The bottom of a chiller's welded tank, this part carries up to 130 mm of glycol mix at -20 °C and must drain. A shell of 160 × 258 mm outside, 1.2 mm thick with 25 mm corner radii, is welded on top of it. From its centre (x right, y rear), four hose stubs with 10 mm spigots enter from below at (-62, 85), (46, 91), (-30, 91) and (-64, -113) mm. The two ends of a 10 mm coil tube pass through at (-32, 53.5) and (-66, 35). A 12 × 1 mm standpipe is welded upright over the stub at (-30, 91), and four stays that carry the coil at (±71, ±65). The tank stands on four M5 studs, welded underneath at (±35, -113) and (±20, 113). Everything is TIG welded except the studs. 1,000 a year are required.

I keep this a flat plate. Its outline equals the shell's, so the edge weld runs round the outside, where the torch reaches it and the two edges are simply set flush.

The sheet is 304, for glycol and for welding, and 1.2 mm thick like the shell, so both edges melt evenly. The liquid presses with about 1.3 kPa. With the edges held by the shell, bending stress is about 0.5 × 0.0013 × (158 / 1.21)² = 11 MPa, far below the steel's yield.

It is laser cut, because six holes in an odd pattern at this volume do not pay for a punch tool. All six are 10.2 mm: 0.1 mm all round a 10 mm spigot or tube locates it and still lets the weld close the gap. The studs need no holes, which saves four possible leaks. With no rim round the holes, the liquid can run out at floor level.

The model, in FreeCAD:

```python
"""Tank floor. The origin is 313 mm in front of the plate's centre, level with its underside; x is right, y rear and z up."""

import FreeCAD as App
import Part
from FreeCAD import Vector

T = 1.21
COIL_TUBE = (10, 1)
TANK_W = 160
TANK_L = 258
TANK_R = 25
TANK_Y = 313
COIL_X = 66
COIL_OUT, LOOP_R = (-COIL_X, 348), 18.5  # LOOP_R: how far the coil's inlet lies behind its outlet
COIL_IN = (-32, COIL_OUT[1] + LOOP_R)
FEED = (-62, 398)
RETURN = (46, 404)
OVERFLOW = (-30, 404)
SIGHT = (-64, 200)
FLOOR_STUBS = [FEED, RETURN, OVERFLOW, SIGHT]
SPIGOT_D = 10

FLOOR_HOLES = [*[(at, SPIGOT_D + 0.2) for at in FLOOR_STUBS],  # place, hole in the sheet
               *[(at, COIL_TUBE[0] + 0.2) for at in (COIL_IN, COIL_OUT)]]

end = Part.makeBox(TANK_W, TANK_L, T, Vector(-TANK_W / 2, TANK_Y - TANK_L / 2, 0))
corners = [e for e in end.Edges if abs(e.CenterOfMass.z - T / 2) < 1e-6]
end = end.makeFillet(TANK_R, corners)

end = end.cut([Part.makeCylinder(d / 2, T + 2, Vector(*at, -1)) for at, d in FLOOR_HOLES])

result = end
Part.show(result)
```
